Design the frame that joins the six arms of a 25 kg spraying drone; 2,000 a year. Datum: machine centre, z = 0 at the arm axes, +y to the tail.

Six finished nylon sockets, 42 wide, 40 high and 100 long, the last 20 mm round and 46 across, lie every 60 degrees from +x. Their mouths are 166 mm out on the x axis and 174 on the others. Each arm brings up to 62 N m, lifting its outer end. An arm tube, 36 wide and 34 high, runs in through each socket to a stop 65 mm from the centre; two M3 screws hold it from above, 71 and 89 mm from the socket's mouth. Leads run from every socket to the middle, and four sockets also take an 8 mm hose that comes up from below.

A 112 x 72 x 2 power board hangs with its underside at z = -35, and a deck lies at z = 22; both are screwed at (±50, ±29). Electronic boxes about 40 x 50 need flat seats at (0, ±116). Beyond them the leads of a camera and a tail lamp, up to 3 mm thick, pass down at (0, -148) and (0, 152). Four leg seats bolt up at z = -42.2, at x = ±85.8 and ±106.8, y = ±44 and ±80, and pull down with 450 N in all. M4 cover screws pass at (±100, 100), (±138, -32) and (±34, -146). They clamp the frame at z = ±22 between two covers, whose outer faces lie 158 mm out on the x axis, 166 on the other arms, and 42 above and below. The upper cover seals on foam that lies on the frame at z = 25.

Six moments of 62 N m have to balance each other across the middle, so the load path comes first. Lifting an arm puts the underside in tension. Three closed hexagonal rings, 33 deep and 2.8 mm thick at the web, 2.0 at the foot, therefore pass under all the sockets, and four saddles over each hold it down. Under a socket, 13 mm of each ring's depth is left.

I injection mould the body in PA6-GF30 round the finished sockets, so it grips them without screws. The mould parts at the arm axes, with ribs drafted both ways from a 2.5 mm web.

A hexagonal well, 100 mm across flats, takes the board below and the deck above, on bosses for heat-set inserts. Channels open into it from each socket for the leads. The flat seats at nose and tail interrupt the upper ribs, so there a spoke under the web ties the rings' corners to the well. Ribs join the four bosses of each leg seat into a frame.

The model, in build123d:

```python
"""Centre body."""

import math
from functools import cache
from build123d import *

ARMS = 6
ARM_STEP = 360 / ARMS
ARM_Z = 408
DRAFT = 0.7
LEAST_DRAFT = 0.55
BEAD = 1
CLEAR = {3: 3.4, 4: 4.5, 5: 5.3, 6: 6.4}  # clearance holes by thread
RIB_BLEND = 0.6
INSERT_L = {3: 6, 4: 8}  # thin-walled heat-set inserts; their holes are d + 1
PROFILE_PLAY = 0.3  # a side, round the extruded arm: it strays by 0.15 a side and its sockets by 0.1
FACE_R, SIDE_R = 166, 158  # faces that the slanted and the side arms leave
SHOULDER_X, NOTCH, SIDE_Y, TAIL_Y = 110, (134, 58), 38, 172
SHELL_H = 42
SEAM = 0.2
SHELL_SCREWS = [(s * x, y) for x, y in ((100, 100), (138, -32), (34, -146)) for s in (1, -1)]
BODY_INSET, BODY_WALL, RIM_H = 7, 2.5, 25
RIB_H, RIB_T, RAIL_Y = 22, 2.2, 22
RING_RIBS = (72, 90, 108, 120)
KEEL_H, KEEL_T, SADDLE_H, MOUTH_SADDLE = 33, 2.8, 31, 138  # closed rings pass under the sockets, and saddles over them
WELL_R, WELL_WALL = 50, 3
WELL_BOSSES = [(x * 50, y * 29) for x in (1, -1) for y in (1, -1)]
SOCKET_NECK = 19
SOCKET_L = 100
SOCKET_WALL = 3
SPIGOT_D = 48
SPIGOT_OUT = 8
PAD_HOLES = [(0, -148), (0, 152)]
BOARD = (112, 72, 2)
BOARD_Z = -35
ARM_SECTION = [(18, 6), (8.5, 17)]  # a hexagon, its side corners flattened for screws
ARM_STOP_R = 65
SKID_X = 255
FOAM_D = 38
LEG_Y = 62
LEG_LEAN = 23
SKID_Z = FOAM_D / 2
SEAT_Z = ARM_Z - SHELL_H - SEAM
SEAT_SCREWS = [(x, s * 18) for x in (-22, -1) for s in (1, -1)]  # from the leg's axis
Z = Vector(0, 0, 1)
CUT = Mode.SUBTRACT


def polar(r, angle, centre=(0, 0)):
    return centre[0] + r * math.cos(math.radians(angle)), centre[1] + r * math.sin(math.radians(angle))


def slope(angle):
    return math.tan(math.radians(angle))


def mirrored(half):
    """An outline from its right half."""
    return [*half, *((-x, *rest) for x, *rest in reversed(half) if x)]


def quartered(quarter):
    """An outline from its first quarter."""
    return mirrored([*((x, -y, *rest) for x, y, *rest in reversed(quarter)), *quarter])


def hexagon(r):
    """Flats at r, square to the arms."""
    return [polar(r / math.cos(math.radians(ARM_STEP / 2)), ARM_STEP * (k + 0.5)) for k in range(ARMS)]


def anticlockwise(points):
    area = sum(a[0] * b[1] - b[0] * a[1] for a, b in zip(points, [*points[1:], points[0]]))
    return points if area > 0 else points[::-1]


def inset(points, by):
    """An anticlockwise outline with every side moved inward."""
    moved = []
    for before, at, after in zip([points[-1], *points], points, [*points[1:], points[0]]):
        m, n = (Z.cross(Vector(b) - Vector(a)).normalized() for a, b in ((before, at), (at, after)))
        moved.append(tuple(Vector(at) + (m + n) * by / (1 + m.dot(n)))[:2])
    return moved


def flat(points, corner=0):
    """A sketch through the points; a third number gives a corner its own radius."""
    with BuildSketch(mode=Mode.PRIVATE) as sketch:
        Polygon(*[p[:2] for p in anticlockwise(points)], align=None)
        for x, y, radius in [(*p, corner)[:3] for p in points]:
            if radius:
                fillet(sketch.vertices().sort_by_distance((x, y, 0))[0], radius)
    return sketch.face()


def prism(outline, z0, z1, draft=0, plane=Plane.XY):
    """An outline (points or a sketch) extruded from z0 to z1 of a plane; draft narrows it on the way."""
    height = abs(z1 - z0)
    if isinstance(outline, Face):
        face = outline if outline.normal_at().Z > 0 else -outline
        solid = Solid.extrude_taper(face, Z * height, draft) if draft else Solid.extrude(face, Z * height)
    else:
        low, high = ([(*p, z) for p in inset(anticlockwise(outline), z * slope(draft))] for z in (0, height))
        sides = [(low[n - 1], low[n], high[n], high[n - 1]) for n in range(len(low))]
        solid = Solid(Shell([Face(Wire.make_polygon(corners)) for corners in (low, high, *sides)]))
    return plane.offset(z0) * (solid if z1 > z0 else solid.mirror(Plane.XY))


def pad(outline, z0, z1, draft=0, plane=Plane.XY, mode=Mode.ADD):
    add(prism(outline, z0, z1, draft, plane), mode=mode)


def revolved(profile, plane=Plane.XY, arc=360):
    """(radius, height) points revolved about a plane's z axis, starting at its x axis."""
    return plane * Solid.revolve(Plane.XZ * flat(profile), arc, Axis.Z)


def turned(profile, plane=Plane.XY, arc=360, mode=Mode.ADD):
    add(revolved(profile, plane, arc), mode=mode)


def pin(at, along, d, length, draft=0):
    """A pin, boss or hole from a point along a direction; draft narrows it on the way."""
    plane = Plane(at, z_dir=along)
    return Solid.make_cone(d / 2, d / 2 - length * slope(draft), length, plane) if draft else Solid.make_cylinder(d / 2, length, plane)


def level(builder, z):
    """The flat faces at a height."""
    return builder.faces().filter_by(Axis.Z).filter_by_position(Axis.Z, z - 0.01, z + 0.01)


def rib(a, b, z0, z1, thick=RIB_T, draft=DRAFT):
    side = Z.cross(Vector(b) - Vector(a)).normalized() * thick / 2
    return prism([tuple(p)[:2] for p in (Vector(a) - side, Vector(b) - side, Vector(b) + side, Vector(a) + side)], z0, z1, draft)


def insert_seat(at, along, thread, depth):
    """The hole for a heat-set insert, cored on to depth."""
    seat, r = INSERT_L[thread] + 0.5, (thread + 1) / 2
    return revolved([(0, 0), (r, 0), (r, seat), (r - 0.2, seat), (r - 0.2 - (depth - seat) * slope(LEAST_DRAFT), depth), (0, depth)], Plane(at, z_dir=along))


ALONG_X = Plane.YZ  # for profiles turned about x: they start at +y


def face_y(x):
    """Where the shell's face at a slanted arm passes x."""
    return (FACE_R - x * math.cos(math.radians(ARM_STEP))) / math.sin(math.radians(ARM_STEP))


TAIL_X = (FACE_R - TAIL_Y * math.sin(math.radians(ARM_STEP))) / math.cos(math.radians(ARM_STEP))
FLANK = [(SIDE_R, SIDE_Y), NOTCH, (SHOULDER_X, face_y(SHOULDER_X))]
SKIN = mirrored([(0, -face_y(0)), *((x, -y) for x, y in reversed(FLANK)), *FLANK, (TAIL_X, TAIL_Y)])
ROOT_R = [FACE_R if k % 3 else SIDE_R for k in range(ARMS)]
RADIAL = [Plane((0, 0, 0), (*polar(1, ARM_STEP * k + 90), 0), (*polar(1, ARM_STEP * k), 0)) for k in range(ARMS)]


def leg_x(z):
    return SKID_X - (z - SKID_Z) * slope(LEG_LEAN)


def arm_section(grow=0):
    return inset(quartered(ARM_SECTION), -grow)


SEAT_BOSSES = [(sx * (leg_x(SEAT_Z) + x), sy * LEG_Y + y) for sx in (1, -1) for sy in (1, -1) for x, y in SEAT_SCREWS]


def socket_form():
    """The outside of an arm socket, with x = 0 at its mouth."""
    r, seat = SPIGOT_D / 2 - BEAD, -SOCKET_NECK
    with BuildPart(mode=Mode.PRIVATE) as form:
        pad(arm_section(SOCKET_WALL), -SOCKET_L, seat, plane=ALONG_X)
        turned([(0, seat - 5), (r - 5, seat - 5), (r, seat - 1), (r, 0), (0, 0)], ALONG_X)
    return form.part


SOCKET_AT = [Rot(0, 0, ARM_STEP * k) * Pos(r + SPIGOT_OUT, 0, 0) for k, r in enumerate(ROOT_R)]


def arm_ways():
    """From each socket to the well, open below: room for the tube as far as its stop, then a lower one for the leads."""
    def arch(drop):
        upper = [(x, y - drop) for x, y in arm_section(PROFILE_PLAY) if y > 0]
        lean = RIB_H * slope(DRAFT)
        side = max(x for x, _ in upper) + lean
        return [*upper, (-side, 0), (-side - lean, -RIB_H), (side + lean, -RIB_H), (side, 0)]

    return [prism(arch(drop), start, end, plane=plane) for plane, r in zip(RADIAL, ROOT_R) for drop, start, end in ((1.8, WELL_R - 2, ARM_STOP_R), (0, ARM_STOP_R, r + SPIGOT_OUT - SOCKET_L))]


def ring_rib(r, height, thick=RIB_T):
    return prism(hexagon(r + thick / 2), 0, height, DRAFT) - prism(hexagon(r - thick / 2 + abs(height) * slope(DRAFT)), height, 0, DRAFT)


def across_arm(plane, r, half):
    return [tuple(plane.from_local_coords((s * half, 0, r)))[:2] for s in (1, -1)]


def rib_grid():
    """Rings and spokes on the upper side, where the pads at nose and tail stay flat; rails along the sockets on both sides."""
    corner, spread = RAIL_Y / math.sin(math.radians(ARM_STEP / 2)), slope(ARM_STEP / 2)
    rails = [ends for plane in RADIAL for ends in zip(*(across_arm(plane, r, RAIL_Y) for r in (WELL_R + 1, FACE_R)))]
    with BuildPart(mode=Mode.PRIVATE) as grid:
        add([ring_rib(r, RIB_H) for r in RING_RIBS])
        add([prism([(0, s * corner), *((x * FACE_R * spread, s * (corner + FACE_R)) for x in (1, -1))], 0, RIB_H) for s in (1, -1)], mode=CUT)
        add([*(rib(polar(RING_RIBS[0], angle), polar(FACE_R, angle), 0, RIB_H) for angle in (30, 150, 210, 330)),
             *(rib(*ends, 0, s * RIB_H) for ends in rails for s in (1, -1))])
        pad(inset(SKIN, BODY_INSET + BODY_WALL / 2), -RIB_H, RIB_H, mode=Mode.INTERSECT)
    return grid.part


def arm_straps():
    """The rings carry the arms' moments round the body in tension; the saddles hold each socket down."""
    return [*(ring_rib(r, -KEEL_H, KEEL_T) for r in RING_RIBS[1:]),
            *(rib(*across_arm(plane, r, RAIL_Y + KEEL_T / 2), 0, SADDLE_H, KEEL_T) for plane in RADIAL for r in (*RING_RIBS[1:], MOUTH_SADDLE))]


def corner_spokes():
    """At nose and tail, where the pads break the upper rings, a spoke ties the lower rings' corners to the well, and a short one backs the well's corner."""
    return [rib(hexagon(WELL_R + WELL_WALL / 2)[corner], hexagon(r)[corner], 0, height, KEEL_T) for corner in (1, 4) for r, height in ((RING_RIBS[-1], -KEEL_H), (RING_RIBS[0], RIB_H))]


def between_arms(at):
    return all(abs(local.X) > RAIL_Y or local.Z < 0 for local in (plane.to_local_coords(at) for plane in RADIAL))


@cache
def centre_body_form():
    """The body as its mould is cut, before the sockets are laid in."""
    web, lean, board_top = BODY_WALL / 2, RIM_H * slope(DRAFT), BOARD_Z + BOARD[2]
    frames = [SEAT_BOSSES[n:n + 4] for n in range(0, len(SEAT_BOSSES), 4)]  # four bosses for each leg seat
    with BuildPart() as body:
        add([prism(inset(SKIN, BODY_INSET), 0, s * RIM_H, DRAFT) for s in (1, -1)])
        add([prism(inset(SKIN, BODY_INSET + BODY_WALL - lean / 2), s * RIM_H, s * web, DRAFT) for s in (1, -1)], mode=CUT)
        add([prism(arm_section(SOCKET_WALL), WELL_R + 1, r + SPIGOT_OUT - SOCKET_L, 0, plane) for plane, r in zip(RADIAL, ROOT_R)])
        add([rib(frame[a], frame[b], 0, 4 - SHELL_H, RIB_T + 0.4) for frame in frames for a, b in ((0, 1), (1, 3), (3, 2), (2, 0))]
            + [pin((x, y, 0), -Z, 10.5, ARM_Z - SEAT_Z, DRAFT) for x, y in SEAT_BOSSES]
            + [pin((x, y, 0), Z * s, 9, RIB_H, DRAFT) for x, y in SHELL_SCREWS for s in (1, -1)])
        add([rib_grid(), *arm_straps(), *corner_spokes(), *(prism(hexagon(WELL_R + WELL_WALL), 0, s * RIB_H, DRAFT) for s in (1, -1))])
        add([prism(hexagon(WELL_R + RIB_H * slope(DRAFT)), s * RIB_H, 0, DRAFT) for s in (1, -1)], mode=CUT)
        add([pin((x, y, 0), way, 8.5, length, DRAFT) for x, y in WELL_BOSSES for way, length in ((Z, RIB_H), (-Z, -board_top))])
        for s in (1, -1):
            floors = [face for face in level(body, s * web) if face.area > 100 and between_arms(face.center())]
            fillet([edge for face in floors for edge in face.edges()], RIB_BLEND)
        add([*arm_ways(),
             *(insert_seat((x, y, z), way, 3, abs(z) - web) for x, y in WELL_BOSSES for z, way in ((RIB_H, -Z), (board_top, Z))),
             *(insert_seat((x, y, SEAT_Z - ARM_Z), Z, 4, ARM_Z - SEAT_Z - web) for x, y in SEAT_BOSSES),
             *(pin((x, y, s * RIB_H), Z * -s, CLEAR[4] + 0.4, RIB_H, LEAST_DRAFT) for x, y in SHELL_SCREWS for s in (1, -1)),
             *(pin((x, y, web), -Z, 9, BODY_WALL) for x, y in PAD_HOLES)], mode=CUT)
    return body.part


with BuildPart() as body:
    add(centre_body_form())
    add([at * socket_form() for at in SOCKET_AT], mode=CUT)

result = body.part
```
